- 800 a year, for the back of a bench instrument: this panel closes the lower rear and carries the mains inlet.
- Measure x from the cabinet's middle, positive to the right seen from the front, and z from the bench.
- The cabinet is 380 mm wide and starts at z 18. Another cover begins at z 270.25.
- M3 nuts in the welded cabinet's flanges: x ±180 at z 255 and 140; x ±150 at z 28. Allow for weld errors.
- Inlet with fuse and switch: body 27 × 47 mm (upright), centred at x −110, z 60. Its 48 × 58 mm flange lies outside. Two M3 screws enter from outside at x −130 and −90, z 60.
- The mains plug pushes and pulls on the inlet; the switch takes 5 N.
- The panel must take an earth wire. Rooms at 10 to 35 °C.

A flat panel is enough, because the cabinet's flanges support its sides and foot. It is laser-cut from 1.5 mm DC01 steel, 380 × 252 mm, and powder-coated once its nuts and earth tab are on. The tab's blade and the nuts' threads are masked for this, because powder insulates and a coated tab may leave the panel without its earth.

The inlet is what loads it. The nearest cover screw is 51 mm from the inlet's centre (40 across, 32 down), so the plug's push is taken close to a fixing and needs no stiffening bend.

The inlet's opening is 27.5 × 47.5 mm, 0.25 mm clear of the body on each side and well covered by the flange. Its two screws get 4.2 mm holes for M3 clinch nuts. Threads cut in the sheet would be only 1.5 / 0.5 = 3 turns, too few for a plug that is pulled again and again.

The six cover holes are 4 mm for M3 screws, which gives 0.5 mm of play all round toward the welded cabinet.

CAD program (OpenSCAD, mm):

```openscad
// Lower cover.

$fn = 96;

T = 1.5;
M3_WIDE = 4;
CLINCH_M3 = 4.2;
HALF = 190;
REAR = 341.5;
BOTTOM = 18;
COVER_SEAM = 270;
INLET_AT = [-110, 60];
SIDES = [-1, 1];

// Screw places, as [x, z] on the cover
LOWER_SCREWS = [
    for (p = [[HALF - 10, COVER_SEAM - 15], [HALF - 10, 140], [150, BOTTOM + 10]], s = SIDES)
        [s * p[0], p[1]]
];
INLET_SCREWS = [for (s = SIDES) INLET_AT + [s * 20, 0]];


module rounded(w, h, r) {
    offset(r) square([w - 2 * r, h - 2 * r], center = true);
}

module drill(seats, d) {
    for (p = seats) translate(p) circle(d = d);
}


// The outline is drawn in x and z, then stood up with its outer face at REAR + T
translate([0, REAR + T, 0])
rotate([90, 0, 0])
linear_extrude(T)
difference() {
    translate([0, (COVER_SEAM + BOTTOM) / 2]) rounded(2 * HALF, COVER_SEAM - BOTTOM, 1);
    translate(INLET_AT) rounded(27.5, 47.5, 1);
    drill(LOWER_SCREWS, M3_WIDE);
    drill(INLET_SCREWS, CLINCH_M3);
}
```
